A pool vacuum head has a two-piece ABS shell with a round port on each side. One port holds a cable stem; this part closes the other.

- The port is split lengthwise by the shell's seam, so the part is laid in one half and shut in by the other.
- Measured outward from the inner wall of the port's groove: the groove is 28.4 mm in diameter and 6.2 mm wide; beyond it the port is 25.2 mm in diameter and ends at 13.1 mm.
- The outside should finish flush, so that nothing catches hair or the cord.
- Water pressure across it is up to 0.05 bar, either way. A slight leak is harmless.
- It lies in chlorinated water and sun.
- 3,000 a year.

The shell holds this part, so it needs no fastening of its own, only a shape that can't leave the port. It is a cup with a 28 mm flange, 6 mm thick, which lies in the groove with 0.2 mm of play both radially and along the port. A 25 mm body fills the port and ends flush.

At 0.05 bar the water pushes with 0.005 × 491 mm² = 2.5 N, so strength decides nothing. ABS matches the shell in colour and in swelling.

I injection mould it. A solid slug 25 mm thick would sink and cool slowly, so it is hollow from the inner end, with a wall just under 2 mm and a 2.5 mm end. The flange is at the open end, where the mould parts. From there both the outside and the hollow narrow toward the closed end, so the plug leaves a plain two-part mould.

CAD program (CadQuery, mm):

```python
"""Port plug."""

import cadquery as cq

FLANGE_X = 103.5
PORT_GROOVE_X = 94
STEM_D = 25
STEM_COLLAR = (28, 6)


def turned(outline):
    """A round body about z through an outline of (radius, z) corners; a third number rounds that corner."""
    body = cq.Workplane("XZ").polyline([(r, z) for r, z, *_ in outline]).close().revolve(360, (0, 0, 0), (0, 1, 0))
    for _, z, rounding in (corner for corner in outline if len(corner) == 3):
        body = body.edges(cq.selectors.NearestToPointSelector((0, 0, z))).fillet(rounding)
    return body


def port_plug_outline():
    """A cup whose flange lies in the port's groove; z runs outward from the groove's inner wall."""
    top, r, flange = FLANGE_X + 0.5 - PORT_GROOVE_X + STEM_COLLAR[1] / 2, STEM_D / 2, STEM_COLLAR[1]
    return [(0, top), (r - 0.1, top), (r, flange), (STEM_COLLAR[0] / 2 - 0.1, flange), (STEM_COLLAR[0] / 2, 0), (r - 1.6, 0), (r - 2, top - 2.5, 1), (0, top - 2.5)]


# the port opposite the cable stem is closed by a plug, not by a moulded wall, so that both shell halves can be the same moulding
result = turned(port_plug_outline())
```
